A lead screw turns in a pair of ball bearings at the foot of a syringe pump. This part holds their outer rings down in the housing. Heights are from the bearings' top face, on the screw's axis.

- Outer rings: 26 mm outside. Inner rings, up to 15.1 mm, and the seals must stay free. A 14 mm collar on the screw passes through.
- Housing flange: 48 mm diameter, its face 0.1 mm below the bearings.
- Four M4 screws on a 20 mm radius, at 60, 120, 240 and 300 degrees, run through the flange into the frame.
- The drive nut comes down to 13 mm above the bearings; screw heads are 4 mm high.
- Upward force: 250 N in work, 2,000 N for a moment if the drive runs onto its bottom stop.
- 150 a year, in a greased interior, where an occasional splash can come in through slots in the pump's front.

A flat ring is enough, because the housing already centres the bearings. I cut it from 4 mm 5052 sheet and drill it in the housing's jig, so that the holes match. Bare 5052 bears an occasional splash.

The 21 mm bore leaves a 2.5 mm wide contact on the outer ring, and passes both the inner ring and the collar. The outside follows the flange at 48 mm. Since the flange lies 0.1 mm low, the screws clamp the bearings and not the housing.

Work loads are light. A stall on the bottom stop is the hard case. On half the ring, two screws hold 1,000 N at 17.3 mm from the middle, against the bearings' push at 7.5 mm: 4.9 N m in each of two sections. In 3 mm sheet their modulus is only 13.5 × 3²/6 = 20 mm³, which gives about 240 MPa. This sheet yields near 190, so a full stall would leave a set. The cap is therefore 4 mm thick: the modulus is 13.5 × 4²/6 = 36 mm³ and the stress about 137 MPa. The screw heads end 8 mm above the bearings, still 5 mm below the nut.

The part in build123d (millimetres):

```python
"""Bearing cap."""

import math
from build123d import *

CLEAR = {3: 3.4, 4: 4.5, 5: 5.5}
HOUSING_FLANGE_D = 48
HOUSING_LIP_D = 21
HOUSING_CAP_T = 4  # 3 would yield in a full stall on the bottom stop
HOUSING_SCREWS = [(20 * math.cos(math.radians(a)), 20 * math.sin(math.radians(a))) for a in (60, 120, 240, 300)]  # clear of the frame's narrow sections beside the housing

with BuildPart() as cap:
    with BuildSketch():
        Circle(HOUSING_FLANGE_D / 2)
        Circle(HOUSING_LIP_D / 2, mode=Mode.SUBTRACT)
        with Locations(HOUSING_SCREWS):
            Circle(CLEAR[4] / 2, mode=Mode.SUBTRACT)
    extrude(amount=HOUSING_CAP_T)

result = cap.part
```
